- Closes a control box worn on the back, and holds its battery still.
- Datum: centre of the box's rim, seen from outside. X right, Y up, Z outward.
- Box: 260 × 200 mm, 16 mm corners, 2.5 mm walls. M3 threads at X ±121, Y ±91; their spacing scatters by 0.2% from box to box.
- Battery: 190 × 70 mm, centred at X −17, Y 60, standing 2.5 mm above the rim. An 8 mm foam pad on it should be squeezed by about 1 mm.
- Five 3 mm light pipes at X 94, Y −40 to −16, every 6 mm.
- A warm circuit board lies below X −100 to 36, Y −86 to 6.
- It must not close upside down.
- A backrest may press on it, so edges are rounded.
- 60 a year.

A shallow tray with bosses, bushes and slots, 60 times a year, is printed in PA12 without a mould.

- **Depth:** 12 mm, with a 2.5 mm roof. The inside is 9.5 mm above the rim, 7 mm over the battery, so the pad is squeezed by 1 mm.
- **Screw holes:** 3.9 mm for M3. Box and lid each scatter by 0.2% over the 303 mm diagonal: 0.61 mm each and, as independent scatters, about 0.86 mm together. Two holes with 0.45 mm of play each way take up 0.9. Counterbores sink the heads.
- **Key:** a 4 × 8 mm post hangs 8.5 mm into the box at its lower edge. With the lid upside down it lands on the battery.
- **Light pipes:** 3.2 mm holes in bushes the full depth of the lid keep the pipes straight.
- **Air:** fifteen slots, 50 × 2 mm, lie mostly over the warm board.
- A 4 mm radius rounds the outer edge.

The part in CadQuery (millimetres):

```python
"""Box lid."""

import cadquery as cq

LEFT, RIGHT = 1, -1
SIDES = {LEFT: "left", RIGHT: "right"}
VENT_PITCH = 7.5
BOX_W = 260
BOX_H = 200
BOX_WALL = 2.5
BOX_R = 16
LID_D = 12
LID_SCREWS = [(a * 121, b * 91) for a in SIDES for b in SIDES]
LID_HOLE = 3.9  # wide for M3, as lid and box each shrink by their own amount
POWER_AT = (-32, -40)
MAIN_AT = (72, -28)
LAMPS = [(22, 6 * k - 12) for k in range(5)]  # on the main board: the fault lamp, then the battery gauge
LIGHT_PIPES = [(MAIN_AT[0] + x, MAIN_AT[1] + y) for x, y in LAMPS]

lid = (
    cq.Workplane()
    .rect(BOX_W, BOX_H)
    .extrude(LID_D)
    .edges("|Z")
    .fillet(BOX_R)
    .faces(">Z")
    .edges()
    .fillet(4)
)

posts = cq.Workplane().pushPoints(LID_SCREWS).circle(5).extrude(LID_D)
cavity = (
    cq.Workplane()
    .rect(BOX_W - 2 * BOX_WALL, BOX_H - 2 * BOX_WALL)
    .extrude(LID_D - BOX_WALL)
    .edges("|Z")
    .fillet(BOX_R - BOX_WALL)
    .cut(posts)
)
vents = (
    cq.Workplane(origin=(0, POWER_AT[1], 0))
    .rarray(VENT_PITCH, 1, 15, 1)
    .slot2D(50, 2, 90)
    .extrude(LID_D)
)
lid = lid.cut(cavity).cut(vents)

lid = (
    lid.faces(">Z")
    .workplane(origin=(0, 0, LID_D))
    .pushPoints(LID_SCREWS)
    .cboreHole(LID_HOLE, 6.5, 5.5)
)

for x, y in LIGHT_PIPES:
    lid = lid.union(cq.Workplane(origin=(x, y, 0)).circle(3.5).extrude(LID_D))
lid = (
    lid.faces(">Z")
    .workplane(origin=(0, 0, LID_D))
    .pushPoints(LIGHT_PIPES)
    .hole(3.2)
)

# with the lid upside down, this key lands on the battery
key = (
    cq.Workplane(origin=(0, BOX_WALL + 4.5 - BOX_H / 2, LID_D - BOX_WALL))
    .rect(4, 8)
    .extrude(-(LID_D + 6))
)

result = lid.union(key)
```
